This bracket holds a small gearmotor so that its bevel pinion points exactly at the axis of the gear it drives. Each tape feeder has two of this hand: 40,000 a year.

Datum: the motor's front face and axis. Look down on the frame's seat with the shaft pointing away from you.

- Motor: 12 mm diameter, pilot 5 x 1 mm, two M1.6 threads 9 mm apart in a line parallel to the seat. The pinion's 5 mm shank starts 2.4 mm ahead of the face.
- Seat: parallel to the axis and 0.5 mm below it. Two pads with M2.5 threads, about 6 mm across, lie 12.5 mm to the right, 10.5 and 19.5 mm behind the face. A milled fence runs parallel to the axis, 15.5 mm to the right.
- Room below the seat's level: 9.6 mm to the right, 7.3 mm to the left, 4.2 mm ahead, 6 mm behind, and down to 6 mm under the axis.
- In one of the two places, another motor's bracket leaves only 6.9 mm to the left, 2 mm ahead of the face, and a post 8 mm across stands 17 mm to the right, level with the face.
- Load: 12.4 N sideways on the pinion, 12 mm ahead of the face, and 24.8 N at the motor's peak torque.

The motor's aim comes from the frame's fence, so the bracket needs one true edge in fixed relation to the motor's pilot. I make it a solid angle of sintered steel, blackened. Its outline and the foot's two 2.7 mm holes follow the pressing direction. The 5 mm pilot hole and the motor's screw holes cross it, so they are drilled and reamed afterwards.

The face plate is 2 mm thick, which leaves 0.4 mm to the pinion's shank, and 9 mm wide. The pinion's force bends it with 12.4 × 12 = 149 N mm. At the screw hole the section is (9 − 1.7) × 2²/6 = 4.9 mm³, so the stress is about 30 MPa. At the motor's peak torque it is about 61 MPa, still far below the yield point of sintered steel.

A 2.5 mm leg passes the motor's case with 0.5 mm to spare and joins the plate to a foot 3 mm thick. The foot lies beside the motor, so it adds no height. Its outer edge, 15.5 mm from the axis, bears on the fence while two M2.5 screws are tightened.

The model, in build123d:

```python
"""Far motor bracket. The origin is on the motor's axis, at its front face. The shaft points to +z, and the foot's sole faces +x, so up from the seat is -x."""

import math
from build123d import *

CLEAR = {1.6: 1.7, 2: 2.2, 2.5: 2.7, 3: 3.4}  # ISO 273 clearance holes
SIDES = (-1, 1)  # near, far
MOTOR_PILOT = 5
MOTOR_HOLES = 9
BRACKET_T, BRACKET_W, BRACKET_TIP, BRACKET_LEG = 2, 9, 6.3, (6.5, 9, 5)  # its leg's inner and outer face beside the motor, and its length
BRACKET_FOOT_T, BRACKET_SOLE = 3, 0.5  # the foot's sole lies so far under the motor's axis
FOOT_ASIDE, FOOT_HOLES, FOOT_MARGIN = 12.5, (10.5, 19.5), 3  # a bracket's screws beside its motor and behind its face
FENCE = FOOT_ASIDE + FOOT_MARGIN


def outline(corners):
    """A face in XY, facing +Z, through corners (x, y) or (x, y, radius)."""
    points = [Vector(c[0], c[1]) for c in corners]
    turns = []
    for k, (p, corner) in enumerate(zip(points, corners)):
        a, b = (points[k - 1] - p).normalized(), (points[(k + 1) % len(points)] - p).normalized()
        if len(corner) == 2:
            turns.append([p])
            continue
        half = math.acos(a.dot(b)) / 2
        run = corner[2] / math.tan(half)
        turns.append([p + a * run, p + (a + b).normalized() * corner[2] * (1 / math.sin(half) - 1), p + b * run])
    return joined(turns)


def joined(turns):
    """A face in XY, facing +Z, from single points and three-point arcs with straight lines between them."""
    edges = []
    for turn, following in zip(turns, turns[1:] + turns[:1]):
        if len(turn) == 3:
            edges.append(Edge.make_three_point_arc(*turn))
        if Vector(turn[-1]) != Vector(following[0]):
            edges.append(Edge.make_line(turn[-1], following[0]))
    face = Face(Wire(edges))
    return face if face.normal_at().Z > 0 else joined([turn[::-1] for turn in turns[::-1]])


def rounds(places, d, z):
    """Circles at plan places at height z, facing up."""
    return [Pos(*p, z) * Face(Wire.make_circle(d / 2)) for p in places]


def bracket_outlines(x):
    """The face plate with its leg, and the foot, at a level x across the feeder."""
    (inner, outer, leg), end = BRACKET_LEG, -FOOT_HOLES[1] - FOOT_MARGIN
    angle = [(BRACKET_TIP, 0, 0.3), (BRACKET_TIP, BRACKET_T, 0.3), (-outer, BRACKET_T, 1), (-outer, -leg, 0.5), (-inner, -leg), (-inner, 0, 0.4)]
    foot = [(-outer, 0), (-FENCE, -leg - BRACKET_T, 2), (-FENCE, end, 2), (-inner, end, 2), (-inner, -leg), (-outer, -leg, 0.5)]
    return [Plane.YZ.offset(x) * outline(corners) for corners in (angle, foot)]


def make_near_motor_bracket():
    """A solid angle. The motor's face bears on z = 0; the foot lies beside the motor, with its outer edge against the frame's fence."""
    with BuildPart() as bracket:
        extrude(bracket_outlines(-BRACKET_W / 2)[0], BRACKET_W)
        extrude(bracket_outlines(-BRACKET_SOLE)[1], BRACKET_FOOT_T)
        extrude(rounds([(0, 0)], MOTOR_PILOT, 0) + rounds([(0, s * MOTOR_HOLES / 2) for s in SIDES], CLEAR[1.6], 0), BRACKET_T, mode=Mode.SUBTRACT)
        with BuildSketch(Plane.YZ):
            with Locations(*[(-FOOT_ASIDE, -back) for back in FOOT_HOLES]):
                Circle(CLEAR[2.5] / 2)
        extrude(amount=BRACKET_W, both=True, mode=Mode.SUBTRACT)
    return bracket.part


with BuildPart() as bracket:
    add(make_near_motor_bracket())
    mirror(about=Plane.YZ, mode=Mode.REPLACE)

result = bracket.part
```
